- Job: hold a small gearmotor down on a 1.6 mm circuit board in a toy-sized robot car. 60,000 a year, fitted by hand.
- Datum: board surface under the centre of the motor's face; x runs out along the shaft, z up.
- Motor: gearbox 12 wide, 10 high, 9 long; behind it a can 15 long, also 12 x 10, with flanks rounded to R6. Shaft axis at z = 5, with a collar 3.9 in diameter and 0.6 long. The gearbox has a stiff middle plate at x = -5.1 to -5.9.
- Board holes: 2.2 mm at (-10, ±9.7); 1.9 mm at (-7.3, 8.4) and (-12.7, -8.4).
- Keep clear: the turning wheel from x = 1.7; 5.5 mm nuts at (-1.7, ±11.5).
- Loads: 0.17 N m about the shaft at stall; once, a push of up to 165 N toward -x as the wheel goes on.
- The tool should need no slides.

A cap open at the bottom and at the inboard end comes out of a plain two-part mould, in ABS with a 1.5 mm roof and 1.3 mm sides. The open end leans 3° so that the mould halves can shut on each other there. The notch for the collar widens downward for the same reason.

The room is 0.1 mm wider than the motor on each side at the roof. Four thin side ribs bite about 0.1 mm and centre it. Two ribs under the roof stand 0.2 mm into the can's flat top, and the screws crush them, so the motor can't rattle.

A 1.1 mm lip holds the motor's face. Behind the gearbox, two corner ribs fill the space beside the can's round flanks and take the wheel's push: 165 N over 9.3 mm² is 18 MPa.

Two pegs square the saddle on the board. Thread-forming 2 mm screws come up into 1.6 mm holes in 3.9 mm ears. Stall puts at most 170 / 9.7 = 18 N on one.

The part in CadQuery (millimetres):

```python
"""Motor saddle. The motor's face lies at x = 0 and its shaft points to +x; the ears stand on z = 0."""

import cadquery as cq
from math import cos, radians, sin, tan

SIDES = (1, -1)  # left, right
DRAFT = 0.6  # degrees, on the mouldings
SLOPE = tan(radians(DRAFT))
SHUT_OFF = 3  # degrees, at an opening where a mould's halves shut on each other
SHUT_SLOPE = tan(radians(SHUT_OFF))
INSIDE_R = 0.4  # inside corners of the mouldings
M2 = 2
M2_CLEAR = 2.2
MOTOR_W = 12
MOTOR_H = 10
GEARBOX_L = 9
COLLAR_D = 3.9
PLATE_T, MID_PLATE_Z = 0.8, -5.1
SADDLE_WALL, SADDLE_L, SADDLE_PLAY, LIP_T, CORNER_RIB = 1.5, 21.5, 0.1, 1.1, 2
EAR_X, EAR_Y, EAR_R, EAR_H, EAR_BLEND, SADDLE_SCREW_Y = -10, 8.8, 4.3, 3.9, 0.8, 9.7
NOTCH_R = COLLAR_D / 2 + 0.3
PILOT, LEAD_IN = 0.8, 0.4  # a thread-forming screw's hole over its diameter, and the chamfer on a mouth
CRUSH_D, CRUSH, PAD_Y, PAD_L = 0.5, 0.2, 2.9, 4  # ribs that give by twice a moulding's tolerance
SIDE_RIBS, SIDE_RIB_TIP = [(MID_PLATE_Z - PLATE_T / 2, 0.6), (-20, 0.9)], 0.35  # place and root, at the gearbox's middle plate and on the can
PEG_D = 1.8
PEG_L = 1.3
PEGS = [(EAR_X + s * 2.7, s * 8.4) for s in SIDES]


def polar(radius, angle):
    return radius * cos(radians(angle)), radius * sin(radians(angle))


def collar_notch():
    """Notch in the saddle's lip for the shaft's collar; its flanks open downward"""
    half, rise = polar(NOTCH_R, SHUT_OFF)
    flank = MOTOR_H / 2 + rise
    foot = half + SHUT_SLOPE * flank
    return (
        cq.Workplane("YZ")
        .moveTo(-foot, 0)
        .lineTo(-half, flank)
        .threePointArc((0, MOTOR_H / 2 + NOTCH_R), (half, flank))
        .lineTo(foot, 0)
        .close()
    )


width, height = MOTOR_W + 2 * SADDLE_WALL, MOTOR_H + SADDLE_WALL
inside = MOTOR_W / 2 + SADDLE_PLAY
mouth, lip = inside + SLOPE * MOTOR_H, SADDLE_PLAY + SLOPE * MOTOR_H
front = LIP_T + 2 * SADDLE_PLAY

ears = (
    cq.Workplane("XY")
    .center(EAR_X, 0)
    .slot2D(2 * EAR_Y + 2 * EAR_R, 2 * EAR_R, 90)
    .extrude(EAR_H, taper=DRAFT)
)
cross_section = (
    cq.Workplane("YZ")
    .polyline([
        (-width / 2, 0),
        (width / 2, 0),
        (width / 2 - SLOPE * height, height),
        (-width / 2 + SLOPE * height, height),
    ])
    .close()
    .extrude(2 * SADDLE_L, both=True)
)
saddle = (
    cq.Workplane("XZ")
    .polyline([
        (-SADDLE_L, 0),
        (front, 0),
        (front - SLOPE * height, height),
        (-SADDLE_L + SHUT_SLOPE * height, height),
    ])
    .close()
    .extrude(width, both=True)
    .intersect(cross_section)
    .union(ears)
)
saddle = saddle.edges("|X").edges(">Z").fillet(0.8)
saddle = saddle.edges("|X").filter(lambda edge: abs(edge.Center().z - EAR_H) < 0.01).fillet(EAR_BLEND)

# the motor's room
room = (
    cq.Workplane("XY")
    .center(lip - (SADDLE_L + 1) / 2, 0)
    .rect(SADDLE_L + 1, 2 * mouth)
    .extrude(MOTOR_H, taper=DRAFT)
)
saddle = saddle.cut(room)
saddle = saddle.edges("|X").filter(lambda edge: abs(edge.Center().z - MOTOR_H) < 0.01).fillet(INSIDE_R)

# its lead-in
lead_in = (
    cq.Workplane("XY")
    .center(lip + LEAD_IN - (SADDLE_L + 3) / 2, 0)
    .rect(SADDLE_L + 3, 2 * (mouth + LEAD_IN))
    .extrude(2 * LEAD_IN, taper=45)
)
saddle = saddle.cut(lead_in).cut(collar_notch().extrude(2 * LIP_T))

# corner ribs behind the gearbox
corner_ribs = (
    cq.Workplane("YZ")
    .workplane(offset=-GEARBOX_L - SADDLE_PLAY)
    .polyline([
        (inside - CORNER_RIB, MOTOR_H),
        (inside + 0.1, MOTOR_H - CORNER_RIB - 0.5),
        (inside + 0.1, MOTOR_H),
    ])
    .close()
    .extrude(-LIP_T)
    .mirror("XZ", union=True)
)
saddle = saddle.union(corner_ribs)

# two ribs that the screws crush onto the can's stiff front corners
crush_ribs = (
    cq.Workplane("YZ")
    .workplane(offset=-GEARBOX_L - SADDLE_PLAY)
    .pushPoints([(s * PAD_Y, MOTOR_H + CRUSH_D / 2 - CRUSH) for s in SIDES])
    .circle(CRUSH_D / 2)
    .extrude(-PAD_L)
)
saddle = saddle.union(crush_ribs)

for x, root in SIDE_RIBS:  # four tapered ribs centre the motor and keep it in
    for s in SIDES:
        rib = cq.Solid.makeCone(
            SIDE_RIB_TIP / 2, root / 2, MOTOR_H - LEAD_IN, pnt=cq.Vector(x, s * mouth, 2 * LEAD_IN)
        )
        saddle = saddle.union(cq.Workplane(obj=rib))

# two pegs square the drive on the board
pegs = cq.Workplane("XY").pushPoints(PEGS).circle(PEG_D / 2).extrude(-PEG_L)
saddle = saddle.union(pegs.edges("<Z").chamfer(0.3))

screws = [(EAR_X, s * SADDLE_SCREW_Y) for s in SIDES]
saddle = saddle.cut(cq.Workplane("XY").pushPoints(screws).circle(PILOT * M2 / 2).extrude(EAR_H))
for x, y in screws:
    countersink = cq.Solid.makeCone(M2_CLEAR / 2, PILOT * M2 / 2, LEAD_IN, pnt=cq.Vector(x, y, 0))
    saddle = saddle.cut(cq.Workplane(obj=countersink))

result = saddle
```
